Design one pinion that fits three small motors in a floor robot: two drive wheels, one turns a brush. All have a knurled 2 mm shaft, 7 mm long. Gears are module 0.5, 20° pressure angle. In the wheel drives it meshes with a 44-tooth acetal wheel at 14.0 mm centres, 3 mm wide. In the brush drive it meets a 38-tooth one at 12.5 mm, 2.5 mm wide. Both wheels are cut with a profile shift of -0.3 modules. The ratios call for 12 teeth. Torque reaches about 22 mN m when a wheel jams (0.9 N m at the wheel, through 57:1 gearing that loses some 30%), and speed is up to about 5,800 rpm. The gearboxes are greased and closed, and should run quietly in a living room. The three drives together use 3,000,000 a year.

Twelve teeth at 20° would be undercut at the root unless shifted by (17 - 12) / 17 = 0.29 modules. A shift of +0.3 avoids that. It also cancels the wheels' -0.3, so the given centre distances stay standard.

At a jam the tooth carries 22 / 3 = 7.3 N. With all of it at the tip of one tooth, whose root is 0.78 mm thick, over 3 mm of width that is about 22 MPa at the root. Moist PA6 yields at about 40 MPa, so it bears the short load of a jam. Nylon also runs quietly against acetal, and moulding makes the teeth without cutting.

The pinion is 4 mm long, so it covers the widest wheel with 1 mm to spare for its position on the shaft. The bore is 1.96 mm, a light press fit on which the shaft's knurl can bite, with a 0.2 mm lead-in at one end. About 1.5 mm of nylon remains between bore and tooth root. The teeth are thinned by 0.06 mm for backlash.

The model, in CadQuery:

```python
"""Motor pinion."""

import math
import cadquery as cq

WHEEL_STAGES = [(0.5, 12, 44), (0.6, 12, 48), (0.8, 11, 43)]  # module, pinion, wheel
SHIFT, BACKLASH = 0.3, 0.12  # in modules: pinions plus, wheels minus; taken off each tooth
CAN_370 = dict(d=24.4, length=31, shaft=2, shaft_l=7, boss=6.4, boss_h=1.5, screws=17, thread=2)


def teeth(module, count, shift):
    """20 degree involute teeth, the first one on +x."""
    pressure, pitch = math.radians(20), module * count / 2
    base, tip, root = pitch * math.cos(pressure), pitch + module * (1 + shift), pitch - module * (1.25 - shift)
    foot = max(base, root)

    def involute(a):
        return math.tan(a) - a

    def half(r):
        thickness = (math.pi / 2 + 2 * shift * math.tan(pressure) - BACKLASH) / count
        return thickness + involute(pressure) - involute(math.acos(min(base / r, 1)))

    def at(r, side, tooth=0):
        angle = tooth * math.tau / count + side * half(r)
        return r * math.cos(angle), r * math.sin(angle)

    outline = cq.Workplane("XY").moveTo(*at(root, 1, -1))
    for k in range(count):
        outline = outline.lineTo(*at(root, -1, k))
        if foot > root:
            outline = outline.lineTo(*at(foot, -1, k))
        outline = (
            outline.threePointArc(at((foot + tip) / 2, -1, k), at(tip, -1, k))
            .lineTo(*at(tip, 1, k))
            .threePointArc(at((foot + tip) / 2, 1, k), at(foot, 1, k))
        )
        if foot > root:
            outline = outline.lineTo(*at(root, 1, k))
    return outline.close()


def seat(d, mouth, floor, lead):
    """A seat for a pin, bush or shaft, with its lead-in."""
    inward = math.copysign(1, floor - mouth)
    return (
        cq.Workplane("XZ")
        .polyline([
            (0, mouth),
            (d / 2 + lead, mouth),
            (d / 2, mouth + inward * lead),
            (d / 2, floor),
            (0, floor),
        ])
        .close()
        .revolve(360, (0, 0, 0), (0, 1, 0))
    )


stage = WHEEL_STAGES[0]
length = 4
shaft = CAN_370["shaft"]

gear = teeth(stage[0], stage[1], SHIFT).extrude(length)
gear = gear.cut(seat(shaft - 0.04, 0, length, 0.2))

result = gear
```
